This cross plate ties the two side plates together at a robot chassis's end. Dimensions are x from the centreline and z from the ground, in mm.

- Side plates: inner faces at x ±190, each with 5.5 holes at z 185, 235 and 284.
- Inner face: two motor drivers of 0.3 kg, M4 on 120 x 60 about (±80, 251); a cable post, M4 at (0, 274); a small panel, M4 at (-150, 189) and (-38, 189).
- That panel's key switch and socket, 28 across at (-70, 189) and (-118, 189), must be reached from outside.
- Outer face: a cover, M4 at (±160, 210) and (±160, 262).
- Underside at z 168: a splash pan, M4 at x 0 and ±165.

Nothing may rise above z 303. When the robot turns on the spot, each side plate is pushed sideways with 160 N at ground level. Wet outdoor use; 50 a year.

Everything here bolts to one flat piece, so it is a laser-cut plate of 6061-T6, drilled and tapped in a jig and anodised against the wet. It is 380 x 128 mm.

The thickness is 10 mm because the side plates' M5 screws go into its edges: that leaves 2.5 mm of metal on each side of the thread. The side push of 160 N acts 235 mm below the middle screw, which makes 38 N m. Over the 99 mm between the outer screws that is about 380 N, little for an M5 with 10 mm of thread engaged.

A notch from below, 97 mm wide and up to z 208, leaves at least 10 mm beside the key switch and the socket and 5 mm above them. The same notch on the right and two windows behind the drivers save weight. They leave a 90 mm land in the middle and 48 mm legs at the ends, which keep the splash pan's three threads. The M4 holes in its faces are tapped through.

The part in CadQuery (millimetres):

```python
"""Tail plate."""

import cadquery as cq

THICK = 10
COARSE = {3: 0.5, 4: 0.7, 5: 0.8, 6: 1, 8: 1.25, 12: 1.75}
FRAME_X, BELLY_Z, FRAME_TOP = 190, 168, 296
TAIL_BOLTS = (185, 235, 284)
DRIVER_BOLTS = (120, 60)
DRIVER_X = 80
DRIVER_Z = 251
POST_Z = 274
TAIL_SCREWS = [(x, z) for x in (-160, 160) for z in (210, 262)]
SWITCH_SCREWS = [(-150, 189), (-38, 189)]
PAN_SCREW_X = (-165, 0, 165)
SIDES = (1, -1)


def square(a, b=None, centre=(0, 0)):
    return [(centre[0] + i * a / 2, centre[1] + j * (b or a) / 2) for i in (-1, 1) for j in (-1, 1)]


def tapped(body, plane, points, d, depth):
    """Blind threads, drilled three pitches deeper."""
    return (
        body.copyWorkplane(cq.Workplane(plane))
        .pushPoints(points)
        .hole(d, depth)
        .copyWorkplane(cq.Workplane(plane))
        .pushPoints(points)
        .hole(d - COARSE[d], depth + 3 * COARSE[d])
    )


def panel(u, v, radius):
    return (
        cq.Workplane("XZ")
        .center((u[0] + u[1]) / 2, (v[0] + v[1]) / 2)
        .rect(abs(u[1] - u[0]), abs(v[1] - v[0]))
        .extrude(-THICK)
        .edges("|Y")
        .fillet(radius)
    )


plate = panel((-FRAME_X, FRAME_X), (BELLY_Z, FRAME_TOP), 2)
screws = [*TAIL_SCREWS, *SWITCH_SCREWS, (0, POST_Z)]
for s in SIDES:
    plate = plate.cut(panel((s * 45, s * 142), (BELLY_Z - 10, 208), 6))
    plate = plate.cut(panel((s * 40, s * 120), (232, 272), 10))
    screws += square(*DRIVER_BOLTS, (s * DRIVER_X, DRIVER_Z))
plate = plate.copyWorkplane(cq.Workplane("XZ")).pushPoints(screws).hole(4)

belly = cq.Plane(origin=(0, THICK / 2, BELLY_Z), xDir=(1, 0, 0), normal=(0, 0, -1))
plate = tapped(plate, belly, [(x, 0) for x in PAN_SCREW_X], 4, 8)
for s in SIDES:
    edge = cq.Plane(origin=(s * FRAME_X, THICK / 2, 0), xDir=(0, 1, 0), normal=(s, 0, 0))
    plate = tapped(plate, edge, [(0, s * z) for z in TAIL_BOLTS], 5, 13)

result = plate
```
